Holds the lower bearing of a robotic mower's castor, and lets the whole castor come off from below. When the tail is lifted the castor must drop exactly 6 mm, which a sensor reads, and then be caught.

Datum: swivel axis and the tub's flat underside.
- The tub has a 17.2 mm hole on the axis; a second bush begins 7.5 mm up in it.
- Pilot holes for 3.9 mm screws at (0, -23) and (±22, 6) mm.
- Lower bush: bore 8, outside 12, length 8, with a 16 x 2 flange. The stem's collar meets the flange 13.5 mm below the tub.
- A clip on the stem, 12 mm across and 0.7 thick, has its lower face 1.9 mm above the tub's underside when the mower stands. It is pushed on from the side, with the castor off the mower.
- Setting the tail down hard: 160 N up, on a wheel that trails 13 mm.
- Wet grass and grit; 30,000 a year.

The load goes up from the collar through the bush's flange into the tower's end, and from there into the tub. On the 88 mm² of that flange 160 N is under 2 MPa. The wheel's trail adds 160 × 13 = 2,080 N·mm, which the two bushes, 21 mm apart, take as about 100 N sideways each. PA6-GF30, injection moulded, is stiff enough for a pressed-in bush.

The tower is a tube 17 mm across under a three-cornered flange 3.5 mm thick, with a gusset toward each screw. The bush sits in an 11.92 mm seat. Above it a ledge with an 8.5 mm hole lets the stem through but not the clip. Its top lies 4.1 mm below the tub's underside, which is 6 mm under the clip, so it sets the drop and keeps the castor in.

A spigot rises 2.5 mm into the tub's hole and lines the two bushes up. It is open on one side, so the clip can be pushed onto the stem. Two mould pins meet at the ledge and form the bores without slides.

CAD program (FreeCAD, mm):

```python
"""Castor tower. The swivel axis is z, up from the lawn; the tub's underside lies at DECKHEAD_Z."""

import math
import FreeCAD as App
import Part
from FreeCAD import Vector

DRAFT, LEAST_DRAFT = math.tan(math.radians(1)), math.tan(math.radians(0.6))
BIG_CLEAR = 4.5
DECKHEAD_Z = 88
TOWER_Z, BUSH = (76.5, DECKHEAD_Z + 2.5), (8, 12, 8, 16, 2)  # bush: bore, outside, length, flange, flange thickness
BUSH_SEAT = BUSH[1] - 0.08
BUSH_IN = BUSH[2] - BUSH[4]
RETAINER_Z, RETAINER_T, RETAINER_BORE = TOWER_Z[0] + BUSH_IN + 0.2, 1.2, 8.5  # ledge in the tower over its bush, on which the stem's clip lands
TOWER_D, TOWER_FLANGE, TOWER_FLANGE_T, TOWER_SCREWS = 17, [(0, -35, 6), (33, 13, 6), (-33, 13, 6)], 3.5, [(0, -23), (22, 6), (-22, 6)]


def outline(corners, inset, z):
    """A closed line through counterclockwise, rounded corners (x, y, radius), moved inward by inset."""
    p, n = [Vector(x, y, z) for x, y, r in corners], len(corners)
    bends = []
    for i in range(n):
        a = (p[i] - p[i - 1]).normalize()
        b = (p[(i + 1) % n] - p[i]).normalize()
        na, nb = Vector(-a.y, a.x, 0), Vector(-b.y, b.x, 0)
        centre = p[i] + (na + nb) * (corners[i][2] / (1 + a.dot(b)))
        r = corners[i][2] - inset
        bends.append((centre - na * r, centre - (na + nb).normalize() * r, centre - nb * r))
    edges = []
    for bend, following in zip(bends, bends[1:] + bends[:1]):
        edges.append(Part.Arc(*bend).toShape())
        edges.append(Part.LineSegment(bend[-1], following[0]).toShape())
    return Part.Wire(edges)


def oblong(x0, x1, y0, y1, inset, z):
    x0, x1, y0, y1 = x0 + inset, x1 - inset, y0 + inset, y1 - inset
    return Part.makePolygon([Vector(x0, y0, z), Vector(x1, y0, z), Vector(x1, y1, z), Vector(x0, y1, z), Vector(x0, y0, z)])


def peg(x, y, z0, z1, d, draft=0.0):
    """A round boss or hole, d across at z0 and growing toward z1 by its draft."""
    height, base, way = abs(z1 - z0), Vector(x, y, z0), Vector(0, 0, math.copysign(1, z1 - z0))
    if draft:
        return Part.makeCone(d / 2, d / 2 + height * draft, height, base, way)
    return Part.makeCylinder(d / 2, height, base, way)


def make_castor_tower():
    """Carries the stem's lower bush and is screwed under the tub, so that the castor comes off from outside. Its spigot is open on one side for the clip, and a ledge under the clip keeps the castor in."""
    low, flange = TOWER_Z[0], DECKHEAD_Z - TOWER_FLANGE_T
    profile = [Vector(x, -2, z) for x, z in [(7, low + 1), (9, low + 1), (17, flange), (7, flange), (7, low + 1)]]
    gusset = Part.Face(Part.makePolygon(profile)).extrude(Vector(0, 4, 0))
    gusset = gusset.common(Part.makeLoft([oblong(0, 20, -1.3, 1.3, 0, flange),
                                          oblong(0, 20, -1.3, 1.3, (flange - low) * DRAFT, low)], True, True))

    tower = Part.makeLoft([outline(TOWER_FLANGE, 0, DECKHEAD_Z),
                           outline(TOWER_FLANGE, TOWER_FLANGE_T * DRAFT, flange)], True, True)
    bosses = [peg(0, 0, DECKHEAD_Z, z, TOWER_D, -LEAST_DRAFT) for z in TOWER_Z]
    gussets = [gusset.rotated(Vector(0, 0, 0), Vector(0, 0, 1), math.degrees(math.atan2(y, x))) for x, y in TOWER_SCREWS]
    tower = tower.multiFuse(bosses + gussets).removeSplitter()

    cuts = [
        peg(0, 0, low, RETAINER_Z, BUSH_SEAT),
        peg(0, 0, RETAINER_Z, RETAINER_Z + RETAINER_T, RETAINER_BORE),
        peg(0, 0, RETAINER_Z + RETAINER_T, TOWER_Z[1], BUSH[1] + 0.8, LEAST_DRAFT),
        Part.makeBox(TOWER_D, BUSH[1] + 0.6, TOWER_Z[1] - DECKHEAD_Z, Vector(-TOWER_D, -BUSH[1] / 2 - 0.3, DECKHEAD_Z)),
    ]
    cuts += [peg(x, y, low, TOWER_Z[1], BIG_CLEAR) for x, y in TOWER_SCREWS]
    for tool in cuts:
        tower = tower.cut(tool)
    return tower.removeSplitter()


result = make_castor_tower()
Part.show(result)
```
